Please design the base of the tower that lifts a dispensing head; it also slides ±4 mm along y. Datum: midway between the two guide rods, z = 0 on top of the guide blocks.

- Two guide blocks, 27 mm wide in x, centred at x = -38, y = 18 and 68. M3 threads 3.5 deep at ±10 in x, ±7.5 in y. Their sides at x = -51.5 set the tower square.
- Rods 8 x 107, ends tapped M4, at x = ±19, y = 0; tops at z = 110.
- Lift motor below, at (0, 20): 22 mm spigot, M3 threads at ±13.
- Upright 4 mm pin at (18, 20).
- Shift nut on top at z = 10, M3 screws at (±8, 46).
- The lift nut stops on this part at z = 10. Bushes of 15 mm round the rods come down to z = 12.
- A sensor's nose at y = 86.5 must be 0.5 mm away at the +4 end.

Head and arm weigh 6 N, at most 104 mm in front of the rods. 500 a year.

Seven neighbours meet on one plate, and their squareness to each other decides where the tips point. I mill it from 6061-T6, 81.5 x 92 x 10 mm, or 11.5 mm thick with its ledge, and anodise it.

A ledge 3 mm wide hangs 1.5 mm below the underside and bears on the sides of both guide blocks. The rods stand in 8.03 mm seats 7 mm deep; the 3 mm left below takes the M4 screws' clamping.

The motor and block screws are sunk 3 mm. The bushes stop 2 mm above the plate and overlap two of the motor screws, so a proud 3 mm head would be hit. An M3 x 10 screw then reaches 3 mm into the blocks' 3.5 mm threads.

The rear edge at y = 82 serves as the sensor's target. Along the rail, the head tilts the foot with 6 N x 147 mm = 0.88 N m, or 18 N on each block at 50 mm spacing.

The part in CadQuery (millimetres):

```python
"""Lift foot."""

import cadquery as cq

PIN_SEAT = 3.98
ROD_SEAT = 8.03
BLOCK_W = 27
DATUM_W, DATUM_H = 3, 1.5  # the ledge that bears on the sides of both guide blocks
BLOCK_HOLES = [(x, y) for y in (-10, 10) for x in (-7.5, 7.5)]
MOTOR_HOLES = [(x, y) for x in (-13, 13) for y in (-13, 13)]  # NEMA 14
LIFT = (-90, 172)
Y_RAIL = (-128, 215)
Y_BLOCKS = (-25, 25)
Y_NUT = 218
FOOT_T = 10
FOOT_REAR = 82
SINK = 3
ROD_X = (-19, 19)
ROD_DEPTH = 7
LEAD_Y = 20
NUT_PIN_X = 18
NUT_HOLES = (-8, 8)


def block(x0, x1, y0, y1, z0, z1):
    """A box from z0 to z1."""
    return cq.Workplane("XY", origin=(x0, y0, z0)).box(x1 - x0, y1 - y0, z1 - z0, centered=False)


def foot_screws():
    return [
        *((x, LEAD_Y + y) for x, y in MOTOR_HOLES),
        *((Y_RAIL[0] - LIFT[0] + x, Y_RAIL[1] - LIFT[1] + at + y) for at in Y_BLOCKS for y, x in BLOCK_HOLES),
    ]


datum = Y_RAIL[0] - BLOCK_W / 2 - LIFT[0]
foot = (
    block(datum - DATUM_W, 27, -10, FOOT_REAR, -DATUM_H, FOOT_T)
    .edges("|Z").fillet(2)
    .cut(block(datum, 27, -10, FOOT_REAR, -DATUM_H, 0))
)
foot = (
    foot.faces(">Z").workplane(origin=(0, 0, 0)).tag("top")
    .pushPoints([(x, 0) for x in ROD_X]).cboreHole(4.5, ROD_SEAT, ROD_DEPTH)
    .workplaneFromTagged("top").pushPoints([(0, LEAD_Y)]).hole(22.5)
    .workplaneFromTagged("top").pushPoints([(NUT_PIN_X, LEAD_Y)]).hole(PIN_SEAT)
    .workplaneFromTagged("top").pushPoints(foot_screws()).cboreHole(3.4, 6, SINK)
    .workplaneFromTagged("top").pushPoints([(x, Y_NUT - LIFT[1]) for x in NUT_HOLES]).hole(3)
)

result = foot
```
